- Job: close the lamp room of a fuse carrier and hold the parts of its blown-fuse lamp. Depths are from the carrier's top face.
- Carrier opening: 13.4 x 18.4, corners 1.1; room 30.2 deep along its rear edge. A ledge 0.75 wide along its front edge, 1.5 down, carries the lid. A groove 5 wide down its rear wall, open to the fuse, clears the strips and the rear one's fixing. A notch 2.5 deep in one side edge lets a screwdriver under the lid. Windows in both side walls have their upper edge 9.05 down, and lie 1.6 to 4.6 ahead of the opening's rear edge.
- Lamp: 4 diameter, 10 long, lying front to back, axis 13.9 down.
- Two contact strips, 3.6 wide and 0.2 thick, each with a 1.5 hole: one faces the rear, hole 4.5 down; the other faces forward, hole 27.9 down. The rear strip's tab must pass forward 2.0 down.
- Up to 690 V between the strips, and between the forward strip and the fuse cap behind.
- Fitted by hand from above; can be prised out.
- 100,000 a year.

Insulation shapes this part. Below a 1.5 thick lid hangs a blade 1.4 thick and 28.5 long. The strips lie on opposite faces of it, their fixings 23.4 apart, and the blade stands as a barrier between the forward strip and the fuse cap.

Polycarbonate V0 insulates, resists flame and is tough enough for snap legs. Each leg is 1.15 thick with the tip of its barb 8.5 below the lid. Pushing in bends it about 0.7, a strain near 1.7 %. The barbs' upper faces slope at 45° over their full 0.8, so that the windows' edges press the legs inward when the lid is prised up. Square faces would catch about 0.7 under those edges, and prising would tear the legs.

Two ribs 4.2 apart steady the 4 mm lamp sideways; its soldered leads carry it. A small window in the blade lets the rear strip's tab through to the lamp's side.

A simple mould parted at the blade's face forms it all. The strips go over 1.4 mm pegs, which are then heat-staked into heads 2.4 across, so no screws stand near live metal.

The part in FreeCAD (millimetres):

```python
"""Indicator cover.

The origin is the carrier's pivot, with z up and -y ahead: the carrier's top face lies at z = 41.2
and the opening's rear edge at y = 4.9. In the tables v is -y and u is z.
"""

import math

import FreeCAD as App
import Part
from FreeCAD import Vector

HALF = 17.5
DRAFT = 0.5
BOX_HALF = 10
BOX_BACK = -6.2
BOX_TOP = 41.2
COVER_W, COVER_L, COVER_V, COVER_T, LAMP_ROOM = 13.2, 18.2, 4.3, 1.5, 12.6
WINDOW = Vector(0, -18.4, 27.3)
BLADE_BACK, BLADE_FRONT, BLADE_END, BLADE_HALF, BARB_U, BARB_W = -4.5, -3.1, 11.2, 5.5, 32, 2.6
STRIP_T = 0.2
STRIP_W = 3.6
PEG_D = 1.4
PEGS = {"upper": (BLADE_BACK, 36.7, -1), "lower": (BLADE_FRONT, 13.3, 1)}  # v, u and way: the strips lie on opposite faces
UPPER_V, LOWER_V = BLADE_BACK - STRIP_T / 2, BLADE_FRONT + STRIP_T / 2
STRIPS = {"upper": [(0.5, 39.2), (UPPER_V, 39.2), (UPPER_V, 35.3), (-8.55, 25), (-7.35, 23.2)],  # corners (v, u) of each strip's middle line
          "lower": [(0.8, 15.8), (LOWER_V, 15.8), (LOWER_V, 10.9), (UPPER_V, 8.5), (UPPER_V, -5), (-8.6, -13), (-7.4, -15.2)]}
LAMP_AT = (2.3, WINDOW.z)
LAMP_D = 4
AHEAD = Vector(0, -1, 0)


def block(x0, x1, v0, v1, z0, z1):
    """A box by its faces, with v running ahead (-y)."""
    return Part.makeBox(x1 - x0, v1 - v0, z1 - z0, Vector(x0, -v1, z0))


def drafted(x0, x1, z0, z1, start, end):
    """A block from v = start to v = end, narrowing by the mould's draft."""
    d = abs(end - start) * math.tan(math.radians(DRAFT))
    low, high = (x0, x1, z0, z1), (x0 + d, x1 - d, z0 + d, z1 - d)
    if end > start:  # the narrow end has the lower y
        low, high = high, low
    return Part.makeWedge(low[0], min(-start, -end), low[2], high[2], high[0],
                          low[1], max(-start, -end), low[3], high[3], high[1])


staked = True

under, leg = BOX_TOP - COVER_T, COVER_W / 2 - 0.1

parts = []
for end in (14, -5):
    parts.append(drafted(-BOX_HALF, BOX_HALF, under - 0.1, BOX_TOP, BLADE_FRONT, end))
    for x in (-(LAMP_D + 1.6) / 2, (LAMP_D + 1.6) / 2):  # two ribs beside the lamp, running up into the top
        parts.append(drafted(x - 0.7, x + 0.7, LAMP_AT[1] - 1, under + 0.5, BLADE_FRONT, end))
cover = parts[0].multiFuse(parts[1:]).removeSplitter()

outline = block(-COVER_W / 2, COVER_W / 2, COVER_V - COVER_L / 2, COVER_V + COVER_L / 2, 0, BOX_TOP + 1)
outline = outline.makeFillet(1, [e for e in outline.Edges if e.BoundBox.ZLength > BOX_TOP])
cover = cover.common(outline)

cover = cover.cut(block(-HALF, HALF, LAMP_ROOM - 0.6, 15, 0, under + 0.05))
cover = cover.cut(block(-HALF, HALF, BOX_BACK, BLADE_BACK, 0, under))

# barbed legs: the barbs slope above too, so that the cover can be prised out
points = [(leg - 1.15, under), (leg, under), (leg, BARB_U), (leg + 0.8, BARB_U - 0.8), (leg - 0.1, BARB_U - 2), (leg - 1.15, BARB_U - 2)]
profile = Part.makePolygon([Vector(x, -BLADE_FRONT, z) for x, z in points + points[:1]])
barbed = Part.Face(profile).extrude(AHEAD * BARB_W)
added = [barbed, barbed.mirror(Vector(0, 0, 0), Vector(1, 0, 0))]

# blade: a barrier between lower strip and upper cap
blade = block(-4, 4, BLADE_BACK, BLADE_FRONT, BLADE_END, under)
blade = blade.fuse(block(-BLADE_HALF, BLADE_HALF, BLADE_BACK, BLADE_FRONT, BLADE_END, LAMP_AT[1]))
tab_w, tab_z = STRIP_W + 0.3, STRIPS["upper"][0][1] - 0.5  # window for the upper strip's tab
blade = blade.cut(block(-tab_w / 2, tab_w / 2, BLADE_BACK - 1, BLADE_FRONT + 1, tab_z - 0.9, tab_z + 0.9))
added.append(blade.removeSplitter())

# pegs, staked over the strips
for v, u, way in PEGS.values():
    foot, out = Vector(0, -v, u), AHEAD * way
    peg = Part.makeCylinder(PEG_D / 2, STRIP_T if staked else STRIP_T + 1.5, foot, out)
    if staked:
        peg = peg.fuse(Part.makeCylinder(PEG_D / 2 + 0.5, 0.5, foot + out * STRIP_T, out))
    added.append(peg)

result = cover.multiFuse(added).removeSplitter()
Part.show(result)
```
